We need the guide rail for a small belt-driven slide, 300 a year. Working travel is 210 mm; the carriage and end fittings use up another 140 mm of length.

Measure from the section's centre. Wheels run on both sides, axles 20 mm out. They are 24 mm across with a 5.2 mm flat tread and 45° flanks, and must seat on the flanks. Behind the wheels on one side runs a 6 mm wide belt, between 6.6 and 8 mm from the centre. From there it slants out through the slot, to about 10 mm from the centre at the rail's ends.

The underside takes M5 hammer nuts: 5.8 mm wide to enter, 10 mm across when turned, 3.1 mm deep below their shoulders, with 1 mm bevels along the bottom edges and a 1.3 mm neck. Two opposite corners are rounded 2.6 mm. Buyers' brackets expect the standard 20 x 20 V-slot outline on all four faces, and an end bore that can be tapped M5. The payload is 20 N. Use is indoors, and the surface should resist wheel wear.

The length is 210 + 140 = 350 mm. The outline is a standard one, so the rail is stock 6063-T6 extrusion, sawn square and anodised black for a harder running surface. Only the saw stop changes for another length.

At the rail's face, 10 mm from the centre, the wheel's flanks are 5.2 + 2 × 2 = 9.2 mm apart. The slot's 90° mouth is 9.2 mm wide there, so the flanks lie flat on it. It narrows to a 6.2 mm throat, which passes the belt with 0.1 mm a side. The lips' edges are rounded 0.2 mm, because the belt may brush them.

Behind 1.8 mm lips the chamber is 11 mm wide, which leaves a turned 10 mm nut 0.5 mm a side, and 4.3 mm deep to the flat floor for its 3.1 mm body. The chamber's inner corners slope at 45° and just clear the nut's bevels once it is turned. But the nut cannot be turned inside the slot: some 60° round, the bottom of its rounded corner reaches 4.6 mm from the slot's middle, where the slope leaves 4.0 mm. The nuts must be slid in from the rail's end, already turned. Diagonal webs 1.5 mm thick join the corners to a 7.8 mm core. The core's 4.2 mm bore is the tapping size for M5.

CAD program (CadQuery, mm):

```python
"""Rail."""

import math
import cadquery as cq

RAIL_L = 350  # the series is cut to length; 600 gives 460 of working travel
RAIL_W = 20
RAIL_CORNER_R = 0.5
RAIL_ROOT_R = 0.4
RAIL_LIP_R = 0.2  # the belt's return run passes between the lips
RAIL_BORE = 4.2  # core size of M5
RAIL_CORE = 7.8
RAIL_WEB = 1.5
RAIL_LIP = 1.8
SLOT_MOUTH = 9.2  # 90 degree V
SLOT_THROAT = 6.2
SLOT_CHAMBER = 11
SLOT_NOTCH = 0.3  # centre line in the slot's floor


def rail_outline():
    """The corners of the section, (y, z, radius), counter-clockwise."""
    face, floor, slant = RAIL_W / 2, RAIL_CORE / 2, RAIL_WEB / math.sqrt(2)
    half_slot = [
        (floor, SLOT_NOTCH, 0),
        (floor, floor - slant, RAIL_ROOT_R),
        (SLOT_CHAMBER / 2 + slant, SLOT_CHAMBER / 2, RAIL_ROOT_R),
        (face - RAIL_LIP, SLOT_CHAMBER / 2, RAIL_ROOT_R),
        (face - RAIL_LIP, SLOT_THROAT / 2, RAIL_LIP_R),
        (face - (SLOT_MOUTH - SLOT_THROAT) / 2, SLOT_THROAT / 2, RAIL_LIP_R),
        (face, SLOT_MOUTH / 2, 0),
    ]
    quarter = [(floor - SLOT_NOTCH, 0, 0), *half_slot, (face, face, RAIL_CORNER_R), *[(v, u, r) for u, v, r in reversed(half_slot)]]
    return [(u * c - v * s, u * s + v * c, r) for c, s in ((1, 0), (0, 1), (-1, 0), (0, -1)) for u, v, r in quarter]


corners = rail_outline()
points = [(y, z) for y, z, _ in corners]
section = cq.Sketch().polygon([*points, points[0]])
for radius in (RAIL_LIP_R, RAIL_ROOT_R, RAIL_CORNER_R):
    section = (
        section.reset()
        .vertices()
        .filter(lambda v: any(r == radius and math.dist(v.toTuple(), (y, z, 0)) < 0.01 for y, z, r in corners))
        .fillet(radius)
    )
section = section.reset().circle(RAIL_BORE / 2, mode="s")

result = cq.Workplane("YZ", origin=(-RAIL_L / 2, 0, 0)).placeSketch(section).extrude(RAIL_L)
```
